This shaft drives and lifts a toy's rotor, which rocks ±15° on it and must stop there. Datum: the gear wheel's underside, z up the shaft.

- Wheel hub: z 0–3.5, bore Ø1.54 with a flat, 1.14 across
- Bushes, bore Ø1.6: z 3.65–6.25 and 9.2–11.8
- Open saddles: Ø1.8 at z 22.9, Ø1.7 at z 27.35–29.95
- Rock axis: z 33.0, along x

The shaft enters from above; the wheel waits below the bushes and must then stay on for good.

The rotor has a 10 mm square frame with two Ø1.5 seats in its walls and a flat roof 1.85 mm above the axis. Snap jaws start at x ±1.8. Ribs at x −1.2 to −0.4, beyond y 3.2, repeat after half a turn; clear them, but foul their mirror image.

Lift is 0.11 N at 5,200 rpm, hovering, and 0.155 N at full thrust; torque peaks at 6 mN m. We make 200,000 a year.

Acetal slides well in nylon bushes and is light. Moulding forms shaft and head in one shot, with nothing to join.

The body is 1.5 mm round. Over the hub it has a flat, 1.1 mm across. Taking only the 1.1 mm circle that fits inside that section, 6 mN m gives 16T/πd³ = 23 MPa, which acetal stands for a short stall. The round part ends in a shoulder on the hub. Below the wheel the end is heat staked to a head of 2.6 × 0.7 mm.

On top, a 3.4 mm domed head fits between the jaws. Two 1.3 mm pegs, 10 mm from tip to tip, carry torque and lift and let the rotor rock. Two wings reach 3.9 mm across the pegs and meet the roof at 15°. They sit 0.7 mm off centre, on the side that the ribs leave free, so a rotor of the other hand won't go on.

The part in CadQuery (millimetres):

```python
"""Short shaft."""

from math import cos, radians, sin
import cadquery as cq

LEFT, RIGHT = -1, 1  # the toy's two shafts, as seen from its front
ROTOR_AT = {LEFT: 59, RIGHT: 92}
SHAFT_D, SHAFT_FLAT = 1.5, 1.1
WHEEL_AT = 25.1
WHEEL_HUB_L = 3.5
STAKE_D, STAKE_H = 2.6, 0.7  # the shaft's end, heat staked under the wheel
HAND = {LEFT: 1, RIGHT: -1}  # 1: it turns clockwise from above
EYE_W = 10
EYE_H = 3.4
EYE_WALL = 0.75
PEG_D = 1.3
PEG_Z = -0.9
HEAD_D, HEAD_DROP = 3.4, 2.6
ROCK = 15  # each way
WING_REACH, WING_W, WING_OFFSET = 3.9, 1.2, 0.7  # the rotor's stops, set off to the side that its keys leave free
WING_TOP = (EYE_H / 2 - EYE_WALL - PEG_Z - WING_REACH * sin(radians(ROCK))) / cos(radians(ROCK))


def flatted(diameter, across):
    """A round section with one flat toward +y."""
    return cq.Sketch().circle(diameter / 2).push([(0, across)]).rect(diameter, diameter, mode="s").reset()


def shaft_length(side):
    """From the wheel's underside to the pegs."""
    return ROTOR_AT[side] + PEG_Z - WHEEL_AT


side = LEFT

length, section = shaft_length(side), flatted(SHAFT_D, SHAFT_FLAT)
neck = length - HEAD_DROP
shaft = (
    cq.Workplane("YZ")
    .moveTo(0, WHEEL_HUB_L)
    .lineTo(SHAFT_D / 2, WHEEL_HUB_L)
    .lineTo(SHAFT_D / 2, neck)
    .lineTo(HEAD_D / 2, neck)
    .lineTo(HEAD_D / 2, length)
    .tangentArcPoint((0, length + HEAD_D / 2), relative=False)
    .close()
    .revolve(360, (0, 0, 0), (0, 1, 0))
)
shaft = (
    shaft.edges("%CIRCLE")
    .filter(lambda edge: abs(edge.Center().z - neck) < 0.01 and edge.radius() < SHAFT_D)
    .fillet(0.2)
)

pegs = cq.Workplane("YZ", origin=(0, 0, length)).circle(PEG_D / 2).extrude(EYE_W / 2, both=True)
wing = (
    cq.Workplane("XY")
    .box(WING_W, WING_REACH, WING_W, centered=(True, False, False))
    .translate((HAND[side] * WING_OFFSET, 0, length + WING_TOP - WING_W))
)
hub = cq.Workplane("XY").placeSketch(section).extrude(WHEEL_HUB_L)
stake = cq.Workplane("XY").circle(STAKE_D / 2).extrude(-STAKE_H)

result = (
    shaft.union(pegs)
    .union(wing)
    .union(wing.rotate((0, 0, 0), (0, 0, 1), 180))
    .union(hub)
    .union(stake)
)
```
